On each side of a toothed driving disc, a drum must carry the inner face of a rubber track at 59.8 mm radius and keep the track's lugs, 30 mm wide, between the two drums. Measured from the track's middle plane, the disc's side face lies at 17 mm; its hub beyond that is 55.9 mm across, and seven M6 threads on a 94 mm circle are open to the drum. On one side a fixed bearing nose, 80 mm across, ends 24 mm from the plane, and the same drum should fit both sides. The track is 150 mm wide and pulls with up to 3.1 kN. Mud, grit and water are normal. The yearly number is 600, four to a robot.

The fixed nose reaches almost to the disc, so the drum has to be a hollow cup: a thin web against the disc and a rim that stands out over the nose. The web is 6 mm thick and ends 1 mm short of the nose.

The rim is 38 mm wide and 6 mm thick. Inside it leaves 107.6 mm, enough for the M6 screw heads on their 94 mm circle. Less their chamfers, two rims give the track 66 mm of support, so the pressure is 3,100 / (59.8 × 66) = 0.79 MPa and the hoop stress about 8 MPa.

That is little for 6061-T6, and a drum weighs 0.32 kg where steel would weigh 0.92. Anodising gives the soft metal a skin against grit.

It is turned from a sawn blank, so that the 56 mm bore, which centres it on the hub, runs true with the rim. A 3 mm chamfer on the inner edge leads the lugs in.

CAD program (OpenSCAD, mm):

```openscad
// Sprocket drum.

$fn = 192;

M6_CLEAR = 6.6;
SPROCKET_R = 59.8;
TEETH = 7;
WHEEL_GAP = 17;
SPROCKET_BOSS = 56;
DRUM_PCD = 94;
DRUM_WEB = 6;
DRUM_WIDTH = 38;

BORE_CHAMFER = 0.5;
WEB_CHAMFER = 3;
END_CHAMFER = 2;
WALL = 6;

eps = 0.01;

end = WHEEL_GAP + DRUM_WIDTH;
web_top = WHEEL_GAP + DRUM_WEB;

// Half the section of the drum, as [radius, z].
module half_section() {
    bore_r = SPROCKET_BOSS / 2;
    polygon([
        [bore_r + BORE_CHAMFER, WHEEL_GAP],
        [SPROCKET_R - WEB_CHAMFER, WHEEL_GAP],
        [SPROCKET_R, WHEEL_GAP + WEB_CHAMFER],
        [SPROCKET_R, end - END_CHAMFER],
        [SPROCKET_R - END_CHAMFER, end],
        [SPROCKET_R - WALL, end],
        [SPROCKET_R - WALL, web_top],
        [bore_r, web_top],
        [bore_r, WHEEL_GAP + BORE_CHAMFER]
    ]);
}

module drum_screws() {
    for (k = [0 : TEETH - 1])
        rotate([0, 0, (180 + 360 * k) / TEETH])
            translate([DRUM_PCD / 2, 0, WHEEL_GAP - eps])
                cylinder(d = M6_CLEAR, h = DRUM_WEB + 2 * eps);
}

difference() {
    rotate_extrude() half_section();
    drum_screws();
}
```
